Visitors see the robot's feet up close, and a cover must hide the metal foot. 100 a year, the same for left and right. Coordinates from the ankle's centre, y backward, z up, in mm.

- Foot plate: x = ±42, y = -176 to 62, underside at z = -94. It has M3 threads in its sides at y = -125 and 15, z = -88.5.
- Rubber sole below it: up to 118 wide, y = -188 to 74. The cover should not stand out past it along the sides.
- From the plate rise a round sensor, 60 across on the ankle's axis, and a heel arm 40 wide that reaches y = 58. Both are in place before the cover is fitted from above.
- The shin above tilts by -40° to 50° and ±20° and must not be fouled.
- It carries no load beyond knocks.
- Colour may change per customer.

A shape curved in every direction, wanted a hundred times a year, doesn't repay a mould. The shoe is sintered from PA12 powder with a 2.5 mm wall, and painted.

It is a shell without a bottom: 258 mm long and 114 mm wide, so along the sides the sole's edge stands out a little and takes the scuffs. The lower rim ends 0.3 mm above the plate's underside and doesn't touch the sole.

The opening in the top is 66 mm wide and runs from y = -40 to 60. That passes the sensor with 3 mm on each side and the heel arm with 2 mm behind it, so the shoe drops straight over both. Four posts, 9 mm across, reach in from the side walls to the plate. The screws sit deep in them on 3 mm floors and clamp the posts without bending the wall. A shallow seam, 1.2 mm wide, marks off the toe cap.

The model, in build123d:

```python
"""Shoe."""

import math
from dataclasses import dataclass, replace
from build123d import *

CLEARANCE = {2: 2.4, 2.5: 2.9, 3: 3.4, 4: 4.5, 5: 5.5, 6: 6.6, 8: 9}  # ISO 273 medium
HEAD = {2: 3.8, 2.5: 4.5, 3: 5.5, 4: 7, 5: 8.5, 6: 10, 8: 13}  # ISO 4762
HEAD_ROOM = 0.7
X = Vector(1, 0, 0)
Y = Vector(0, 1, 0)
SCREW_LENGTHS = (5, 6, 8, 10, 12, 14, 16, 18, 20, 25, 30, 35, 40, 45, 50, 55)


def facing(at, way, x=None):
    """A place whose z points along way."""
    return Plane(origin=at, z_dir=way, x_dir=x).location


@dataclass(frozen=True)
class Screws:
    """Socket screws of one size, class 12.9, set with thread locker. A seat lies under a head with z outward; grip is what the shank passes before its thread."""

    size: float
    length: float
    grip: float
    seats: tuple

    def at(self, *places):
        return replace(self, seats=tuple(place * seat for place in places for seat in self.seats))

    def __add__(self, other):
        return replace(self, seats=self.seats + other.seats)


def screws_at(size, grip, way, points, engage=1.5):
    """The shortest stock screws that engage so many diameters."""
    return Screws(size, next(n for n in SCREW_LENGTHS if n >= grip + engage * size), grip, tuple(facing(p, way) for p in points))


def from_both_sides(size, grip, half, points, engage=1.5):
    """Screws along x into the faces at x = +-half, at points (y, z)."""
    return screws_at(size, grip, X, [(half + grip, *p) for p in points], engage) + screws_at(size, grip, -X, [(-half - grip, *p) for p in points], engage)


def cover_screws(half, points, engage=1.5):
    return from_both_sides(3, POST_FLOOR, half, points, engage)


ANKLE_HEIGHT = 100
WALL = 2.5
PANEL_LINE = (1.2, 0.8)
POST_D, POST_FLOOR = 10, 3
HEAD_FULLNESS = 2.25
SHOE_ROWS = [(-186, 45, -72, -130, 8, 7), (-173, 54, -62, -130, 11, 9), (-134, 57, -57, -130, 13, 11), (-92, 56, -37, -130, 22, 26), (-46, 54, -17, -130, 24, 40),
             (0, 52, -19, -130, 16, 36), (45, 49, -26, -130, 16, 30), (72, 38, -46, -130, 14, 22)]  # along y: half width, top, bottom
SHOE_OPENING, TOE_CAP_Y = (33, -40, 60, 16), -138
SOLE = 6
FOOT_Z = SOLE - ANKLE_HEIGHT
FOOT_HALF = 42
SHOE_SCREWS = cover_screws(FOOT_HALF, [(-125, FOOT_Z + 5.5), (15, FOOT_Z + 5.5)])
DOWN = (Align.CENTER, Align.CENTER, Align.MAX)
CUT, KEEP = Mode.SUBTRACT, Mode.INTERSECT


def side_plane(x=0):
    """Sketch plane (y, z); it extrudes toward +x."""
    return Plane.YZ.offset(x)


def front_plane(y=0):
    """Sketch plane (x, z); it extrudes toward -y."""
    return Plane.XZ.offset(-y)


def level(z=0):
    return Plane.XY.offset(z)


def closed(spans):
    """A face inside a chain of points and three-point arcs, with straight lines between them."""
    edges = [Edge.make_three_point_arc(*span) for span in spans if len(span) == 3]
    edges += [Edge.make_line(a[-1], b[0]) for a, b in zip(spans, spans[1:] + spans[:1]) if (a[-1] - b[0]).length > 1e-5]
    face = Face(Wire(edges))
    return face if face.normal_at().Z > 0 else -face


def corner_spans(corners, bevel=False):
    points, spans = [Vector(*c[:2]) for c in corners], []
    for k, (corner, p) in enumerate(zip(corners, points)):
        size = corner[2] if len(corner) > 2 else 0
        back, on = (points[k - 1] - p).normalized(), (points[(k + 1) % len(points)] - p).normalized()
        half = math.radians(back.get_angle(on)) / 2
        if not size:
            spans.append([p])
        elif bevel:
            spans += [[p + back * size], [p + on * size]]
        else:
            reach = size / math.tan(half)
            spans.append([p + back * reach, p + (back + on).normalized() * (size / math.sin(half) - size), p + on * reach])
    return spans


def outline(plane, corners):
    """A sketch through corners (u, v) or (u, v, fillet radius)."""
    return plane * closed(corner_spans(corners))


def both_sides(half):
    """The corners of a symmetric outline from those of its right half."""
    return [*half, *((-c[0], *c[1:]) for c in reversed(half) if c[0])]


def window(u0, u1, v0, v1, radius=0):
    return [(u0, v0, radius), (u1, v0, radius), (u1, v1, radius), (u0, v1, radius)]


def bore(d, depth, *mouths):
    """Flat-bottomed holes from each mouth inward."""
    with Locations(*mouths):
        Cylinder(d / 2, depth, align=DOWN, mode=CUT)


def clearance_holes(screws, counterbore=0):
    bore(CLEARANCE[screws.size], screws.grip, *screws.seats)
    if counterbore:
        bore(HEAD[screws.size] + HEAD_ROOM, counterbore, *(seat * Pos(0, 0, counterbore) for seat in screws.seats))


def bevelled_section(z, half, front, back, across, deep):
    """Flat front, back and sides, with softly rounded bevels between them."""
    reach, slant = 0.3 * math.hypot(across, deep), math.atan2(deep, across)
    face_r, side_r = reach / math.tan(slant / 2), reach / math.tan(math.pi / 4 - slant / 2)
    corners = [(half - across, front, face_r), (half, front + deep, side_r), (half, back - deep, side_r), (half - across, back, face_r)]
    spans = corner_spans(both_sides(corners))
    edges = [edge for a, b in zip(spans, spans[1:] + spans[:1]) for edge in (Edge.make_three_point_arc(*a), Edge.make_line(a[-1], b[0]))]
    return Pos(0, 0, z) * Wire(edges)


def oval_section(z, half, front, back):
    def full(v):
        return math.copysign(abs(v) ** (2 / HEAD_FULLNESS), v)

    turns = [math.tau * k / 16 for k in range(16)]
    points = [(half * full(round(-math.sin(t), 9)), (front + back) / 2 + (back - front) / 2 * full(round(math.cos(t), 9)), z) for t in turns]
    return Wire([Edge.make_spline(points, periodic=True, parameters=list(range(17)))])


def even(rows, count):
    """Rows at even steps, on curves that pass through the given ones and never overshoot them."""
    steps = [math.hypot(b[0] - a[0], max(abs(v - u) for u, v in zip(a[1:4], b[1:4]))) for a, b in zip(rows, rows[1:])]
    rates = [[(v - u) / h for u, v in zip(a, b)] for a, b, h in zip(rows, rows[1:], steps)]
    slopes = [rates[0], *([2 * p * q / (p + q) if p * q > 0 else 0 for p, q in zip(a, b)] for a, b in zip(rates, rates[1:])), rates[-1]]
    out = []
    for i in range(count):
        s, k = i * sum(steps) / (count - 1), 0
        while k < len(steps) - 1 and s > steps[k]:
            s, k = s - steps[k], k + 1
        t, h = s / steps[k], steps[k]
        out.append([(1 + 2 * t) * (1 - t) ** 2 * a + t * (1 - t) ** 2 * h * p + t * t * (3 - 2 * t) * b + t * t * (t - 1) * h * q
                    for a, b, p, q in zip(rows[k], rows[k + 1], slopes[k], slopes[k + 1])])
    return out


def inset(rows, wall):
    """The same rows, one wall further in."""
    out = []
    for k, row in enumerate(rows):
        a, b = rows[max(k - 1, 0)], rows[min(k + 1, len(rows) - 1)]
        slopes = [sign * (b[i] - a[i]) / (b[0] - a[0]) for i, sign in ((1, 1), (2, -1), (3, 1))]
        shift = wall * slopes[0] / math.hypot(1, slopes[0])
        sizes = [v + sign * (s * shift - wall * math.hypot(1, s)) for v, s, sign in zip(row[1:4], slopes, (1, -1, 1))]
        out.append([row[0] + shift, *sizes, *(bevel - 0.6 * wall for bevel in row[4:])])
    return out


def skin(rows, wall=0.0, shut=(False, False), at=Plane.XY):
    """A smooth solid through rows. With a wall it is the room inside, which runs past each end that isn't shut."""
    laid = inset(rows, wall)
    if wall:
        laid[0][0], laid[-1][0] = rows[0][0] + (wall if shut[0] else -0.5), rows[-1][0] - (wall if shut[1] else -0.5)
    section = bevelled_section if len(rows[0]) > 4 else oval_section
    return Solid.make_loft([at * section(*row) for row in (even(laid, 2 * len(rows) - 1) if len(rows) > 2 else laid)])


def hollow(rows, **ends):
    add(skin(rows, **ends))
    add(skin(rows, WALL, **ends), mode=CUT)


def screw_posts(screws, within, d=POST_D, reach=70):
    """Posts from the wall of a cover in to its frame, each sunk for a screw."""
    posts = [Solid.make_cylinder(d / 2, reach, Plane(seat * Pos(0, 0, -screws.grip))) & within for seat in screws.seats]
    add([solid for post in posts for solid in post.solids()])
    clearance_holes(screws, reach)


def trim(plane, corners, mode=KEEP):
    """Keeps, or cuts away, what lies within an outline that is drawn right through the piece."""
    extrude(outline(plane.offset(-250), corners), 500, mode=mode)


def panel_line(plane, corners, rows, **ends):
    """A shallow seam where a plane crosses the skin within an outline."""
    width, depth = PANEL_LINE
    blade = Solid.extrude(outline(plane.offset(-width / 2), corners), plane.z_dir * width)
    add((blade - skin(rows, depth, **ends)).solids(), mode=CUT)


rows = [(y, half, -top, -bottom, *bevel) for y, half, top, bottom, *bevel in SHOE_ROWS]
ends = {"shut": (True, True), "at": Plane((0, 0, 0), X, Y)}
with BuildPart() as shoe:
    hollow(rows, **ends)
    trim(side_plane(), window(-220, 100, FOOT_Z + 0.3, 0))
    trim(level(), window(-SHOE_OPENING[0], *SHOE_OPENING), CUT)
    screw_posts(SHOE_SCREWS, skin(rows, WALL / 2, **ends), d=9)
    panel_line(front_plane(TOE_CAP_Y), window(-70, 70, FOOT_Z, 0), rows, **ends)

result = shoe.part
```
